Thirty 50 mL tubes with caps up to 35.5 mm wide stand upright in a freezer drawer, each in a plastic bushing, and this part holds the bushings. Each bushing has a 37 mm collar, needs a 34 mm hole and grips up to 1.1 mm of thickness under the collar. Take the part's centre as datum. Walls at both ends reach over its top with lips 131 mm wide that start 193 mm out, and the walls' folds leave a length of 411 mm. Two supports at mid-length have faces 66.1 mm from the centre line to fix it to. The collars must stay within 58 mm of that line, where rails pass. If a full drawer is lifted by this part, it carries 29 N. It is washed with detergent and used at -86 °C; 1,500 are made a year.

The holes settle the process: thirty equal circles suit one round tool in a turret punch, and a press brake then turns the sides down. No tool is made specially for 1,500 a year. The sheet is 0.8 mm stainless 304, which leaves the bushings 0.3 mm of play in their grip.

Ten rows of three at 38 mm leave 1 mm between collars and 2.5 mm between the widest caps. The webs between holes are 4 mm, five times the sheet's thickness. The outer collars reach 56.5 mm, inside the rails' limit.

The width over the flanges is 132.2 mm, so they meet the supports. They are 17 mm deep, which stiffens the perforated sheet and gives the spot welds a lap. They are only 380 mm long and end short of the walls' lips. Beyond them the flat ends narrow to 128.2 mm and run on to 410.4 mm, under the lips.

The model, in FreeCAD:

```python
"""Plate 50."""

import FreeCAD as App
import Part
from FreeCAD import Vector

T = 0.8
PANEL_T = 0.6
LENGTH = 417
CORNER_R = 1.5  # on corners that a hand meets
DRAWER_L, DRAWER_W = LENGTH - PANEL_T, 135
END_GAP = 3  # relief beside the walls' folds
PLATE_L, PLATE_SIDE, PLATE_SIDE_L = DRAWER_L - 2 * END_GAP, 17, 380
PLATE_W = DRAWER_W - 2 * (PANEL_T + T)  # between the posts, so it stays clear of the rails' ends
PLATE_END_W = PLATE_W - 5 * T  # the ends that lie under the walls' lips
TUBE_50 = dict(bore=30.7, flange=37, hole=34, count=(10, 3), pitch=(38, 38))  # tube 50 hole


def block(length, width, depth, radius):
    """Box that hangs below z = 0, with its two top edges along x rounded."""
    box = Part.makeBox(length, width, depth, Vector(-length / 2, -width / 2, -depth))
    edges = [e for e in box.Edges if abs(e.CenterOfMass.x) < 1e-3 and abs(e.CenterOfMass.z) < 1e-3]
    return box.makeFillet(radius, edges)


def channel(length, width, depth, t=T):
    """Folded channel with its back up, by its outside sizes."""
    inside = block(length, width - 2 * t, depth, t)
    return block(length, width, depth, 2 * t).cut(inside.translated(Vector(0, 0, -t)))


def places(tube):
    (nx, ny), (dx, dy) = tube["count"], tube["pitch"]
    return [((i - (nx - 1) / 2) * dx, (j - (ny - 1) / 2) * dy) for i in range(nx) for j in range(ny)]


tube = TUBE_50

plate = channel(PLATE_SIDE_L, PLATE_W, PLATE_SIDE)
corners = [
    e
    for e in plate.Edges
    if abs(e.CenterOfMass.z + PLATE_SIDE) < 1e-3 and abs(abs(e.CenterOfMass.x) - PLATE_SIDE_L / 2) < 1e-3
]
plate = plate.makeFillet(CORNER_R, corners)
ends = Part.makeBox(PLATE_L, PLATE_END_W, T, Vector(-PLATE_L / 2, -PLATE_END_W / 2, -T))
plate = plate.fuse(ends).removeSplitter()
holes = [Part.makeCylinder(tube["hole"] / 2, T, Vector(x, y, -T)) for x, y in places(tube)]
plate = plate.cut(holes)

result = plate
Part.show(result)
```
